A servo swings a palletizing robot through a pair of spur gears, and the small one sits on the motor's shaft. Heights are measured down from the motor's face.

- Shaft: Ø22 × 55 mm with a collar to 8 mm, a 6 mm key and an M6 thread in its end.
- Mating gear: 85 teeth, module 2, 20° pressure angle, 18 mm wide, its middle 99 mm down and its axis 118 mm from the motor's.
- The gear goes in with the motor, through a bore of Ø74.
- Torque up to 22 N m, reversing at every cycle; speed up to 3,000 rpm.
- It runs in grease, in two shifts.
- Play at the teeth shows at the tool, so keep it small.
- 300 a year.

The distance of 118 mm and the 85-tooth wheel leave 33 teeth here. That gives Ø70 over the tips, which passes the Ø74 bore with 2 mm all round.

The wheel runs well below the shaft's end, so the teeth sit on a long Ø42 shank that grips the shaft from 8 to 55 mm down. Below that the bore widens to Ø28, which lets an M6 screw and a washer pull the pinion onto the shaft from inside. The toothed part is 20 mm wide, 1 mm over the wheel on each side, so small errors in height don't matter.

At 22 N m the teeth carry 667 N, about 50 MPa at their roots. Wear is the real threat, so I use 16MnCr5: turned, broached for the key, hobbed and case-hardened. Grinding the bore last brings it back to size. Each tooth is cut only 0.1 mm thin for play.

CAD program (FreeCAD, mm):

```python
"""J1 pinion."""

import math
import FreeCAD as App
import Part
from FreeCAD import Vector

UP = Vector(0, 0, 1)
LEAD_IN = 0.5


def polar(r, angle):
    return Vector(r * math.cos(math.radians(angle)), r * math.sin(math.radians(angle)), 0)


def broken(profile, size=LEAD_IN):
    """A counter-clockwise (diameter, z) profile with its square outside corners chamfered."""
    points, out = [Vector(d / 2, z, 0) for d, z in profile], []
    for k, p in enumerate(points):
        a, b = p - points[k - 1], points[(k + 1) % len(points)] - p
        shortest = min(a.Length, b.Length)
        a.normalize()
        b.normalize()
        square = p.x > 0 and shortest > 2 * size and a.cross(b).z > 0.99
        out += [p - a * size, p + b * size] if square else [p]
    return [(2 * p.x, p.y) for p in out]


SHAFT, SHAFT_L, COLLAR, KEY = 22, 55, 8, 6
MODULE = 2
PINION_TEETH = 33
BACKLASH = 0.1
GEAR_Z, GEAR_WIDTH = 220, 18
PAD_Z = 328
PINION_TOP, PINION_END, PINION_STEP = GEAR_Z + GEAR_WIDTH + 1 - PAD_Z, GEAR_Z - 1 - PAD_Z, -SHAFT_L - 1  # from the motor's face
PINION_OD = MODULE * (PINION_TEETH + 2)
PINION = broken([(28, PINION_END), (PINION_OD, PINION_END), (PINION_OD, PINION_TOP), (42, PINION_TOP), (42, -COLLAR), (SHAFT, -COLLAR),
                 (SHAFT, PINION_STEP), (28, PINION_STEP)])


def revolved(profile):
    # drawn on -x, so that the seam falls in a gap between teeth
    points = [Vector(-d / 2, 0, z) for d, z in profile]
    face = Part.Face(Part.makePolygon(points + points[:1]))
    return face.revolve(Vector(0, 0, 0), UP, 360)


def gear_face(teeth):
    """Involute teeth of 20 degrees, one of them on +x."""
    pitch, angle = MODULE * teeth / 2, math.radians(20)
    base, root, tip = pitch * math.cos(angle), pitch - 1.25 * MODULE, pitch + MODULE
    involute = lambda a: math.tan(a) - a
    half = lambda r: math.degrees((math.pi * MODULE / 2 - BACKLASH) / (2 * pitch) + involute(angle) - involute(math.acos(min(base / r, 1))))
    radii = [root + (tip - root) * k / 5 for k in range(6)]

    def spline(points):
        curve = Part.BSplineCurve()
        curve.interpolate(points)
        return curve.toShape()

    edges = []
    for k in range(teeth):
        at = 360 * k / teeth
        edges += [
            spline([polar(r, at - half(r)) for r in radii]),
            Part.Arc(polar(tip, at - half(tip)), polar(tip + 0.05, at), polar(tip, at + half(tip))).toShape(),
            spline([polar(r, at + half(r)) for r in radii[::-1]]),
            Part.LineSegment(polar(root, at + half(root)), polar(root, at + 360 / teeth - half(root))).toShape(),
        ]
    return Part.Face(Part.Wire(edges))


def keyway_reach():
    return SHAFT / 2 + KEY / 2 - 0.2  # DIN 6885


def keyway():
    return Part.makeBox(keyway_reach(), KEY, SHAFT_L, Vector(0, -KEY / 2, -SHAFT_L - 1))


def make_j1_pinion():
    width = PINION_TOP - PINION_END
    end = Vector(0, 0, PINION_END)
    gear = gear_face(PINION_TEETH).translated(end).extrude(UP * width)
    gaps = Part.makeCylinder(PINION_OD, width, end).cut(gear)
    return revolved(PINION).cut(gaps).cut(keyway()).removeSplitter()


result = make_j1_pinion()
Part.show(result)
```
